A slit collar on a lamp's mast is closed by hand with this lever, 5,000 a year. Looking along the mast, with its axis as datum, the collar is 42 mm across. An M4 bolt crosses the slit 22 to the left of the axis and screws into a steel pin, 8 across and 12 long, that lies parallel to the mast in the lever. The lever pushes on the collar's ear, whose face is 12 from the slit's middle. Two cheeks on the ear, 12.4 apart and 10 high, guide the lever. The slit must close by about 1 mm, and the lever has to stay shut by itself and stand open at 90 degrees. Along the mast there are 19.5 mm of room. Gloved hands push with up to 60 N, in rain and cold.

A cam does both jobs, closing and staying shut. It is a disc of 7 mm radius with the pin's hole 1.2 mm off its centre. Over the first 84 degrees it draws the pin up by 1.2 x (1 - cos 84°) = 1.1 mm, then passes centre by 6 degrees and stays there, with the tail lying on the collar.

The cam is 12 mm wide, to run between the cheeks, and the tail is 18 mm, for a glove. The tail follows the collar and then leaves it in a straight line for 13 mm, so a fingertip gets under the end. A slot from behind lets the bolt swing through the whole opening angle.

I mould it in PA6 with 30 percent glass. The weakest place is beside the cheeks, where the tail is 12 wide and 4.2 thick: 60 N x 41 mm / 35 mm³ is about 70 MPa, which is bearable for a hard push.

The model, in OpenSCAD:

```openscad
// Large lever. Drawn shut, from the mast's axis: the cam has passed over centre and the tail lies on the collar. Open, it rests on its square heel.

$fn = 96;

TUBES = [35, 30, 25, 20];
COLLAR_WALL = 3.5;
EAR = 12;
CAM_R = 7;
CAM_H = 12;
CAM_THROW = 1.2;
OVER_CENTRE = 6;
LEVER_H = 18;
CAM_PIN_D = 8;
TAPER = 0.6;
eps = 0.01;

function polar(radius, degrees) = radius * [cos(degrees), sin(degrees)];

function xy(p) = [p.x, p.y];

// The outline of a plan, with its corners rounded, drawn in by inset.
function outline(plan, inset = 0) = [
    for (i = [0 : len(plan) - 1])
        let (
            p = xy(plan[i]),
            r = plan[i][2],
            u = p - xy(plan[(i + len(plan) - 1) % len(plan)]),
            v = xy(plan[(i + 1) % len(plan)]) - p,
            turn = atan2(cross(u, v), u * v),
            normal = atan2(u.y, u.x) + 90,
            mitre = polar(1 / cos(turn / 2), normal + turn / 2),
            bend = sign(turn) * r,
            n = ceil(abs(turn) / 2)
        )
        each r == 0
            ? [p + inset * mitre]
            : [for (j = [0 : n]) p + bend * mitre + polar(inset - bend, normal + turn * j / n)]
];

// A plan extruded h each way from z = 0, narrowing toward both ends.
module tapered(plan, h, taper) {
    middle = outline(plan);
    end = outline(plan, h * tan(taper));
    n = len(middle);
    polyhedron(
        points = [
            for (p = end) [p.x, p.y, -h],
            for (p = middle) [p.x, p.y, 0],
            for (p = end) [p.x, p.y, h]
        ],
        faces = [
            [for (i = [0 : n - 1]) i],
            [for (i = [0 : n - 1]) 3 * n - 1 - i],
            for (ring = [0, n], i = [0 : n - 1])
                let (a = ring + i, b = ring + (i + 1) % n)
                each [[a, a + n, b + n], [a, b + n, b]]
        ],
        convexity = 6
    );
}

// A round boss or core pin, d across at z0, that grows toward z1.
module post(p, d, z0, z1, draft = 1) {
    h = abs(z1 - z0);
    translate([p.x, p.y, z0])
        mirror([0, 0, z1 < z0 ? 1 : 0])
            cylinder(h = h, d1 = d, d2 = d + 2 * h * tan(draft));
}

function bolt_x(k) = -TUBES[k] / 2 - 4.5;

function cam_centre(k) = [bolt_x(k) - polar(CAM_THROW, OVER_CENTRE).y, EAR + CAM_R];

function cam_pin(k) = [bolt_x(k), EAR + CAM_R + polar(CAM_THROW, OVER_CENTRE).x];

module lever_slot(k) {
    p = cam_pin(k);
    size = [17.8, 5.2];
    length = 40;
    inset = length * tan(TAPER);
    translate([p.x + 2.3 - length, p.y + 2 - 7.1, 0])
        rotate([90, 0, 90])
            linear_extrude(height = length, scale = [1 - 2 * inset / size.x, 1 - 2 * inset / size.y])
                square(size, center = true);
}

k = 0;

r = TUBES[k] / 2 + COLLAR_WALL;
pin = cam_pin(k);
x = pin.x;
y = pin.y;
tail = [
    [x - CAM_R, y - 1, 0],
    [x + 1, y + 0.5, 0],
    [-7, r, 5],
    concat(polar(r / cos(20), 70), r),
    concat(polar(norm([r, 13]), 50 - atan2(13, r)), 1.2),
    concat(polar(r + 9.5, 24), 1.2),
    concat(polar(r + 4.6, 42), 10),
    concat(polar(r + 5.4, 70), r * 0.8),
    [-6, r + 3.8, 5],
    [x + 1, y + 5, 0],
    [x - CAM_R, y + 5, 0.5]
];

module lever() {
    difference() {
        union() {
            tapered(tail, LEVER_H / 2, TAPER);
            for (s = [-1, 1])
                post(cam_centre(k), 2 * CAM_R, 0, s * (CAM_H / 2 + eps), -0.6);
        }
        for (s = [-1, 1]) {
            post(pin, CAM_PIN_D + 0.2, 0, s * LEVER_H / 2, 0.7);
            post(pin, 2 * CAM_R + 4, s * CAM_H / 2, s * LEVER_H, 10);  // room for the collar's cheeks
        }
        lever_slot(k);
    }
}

lever();
```
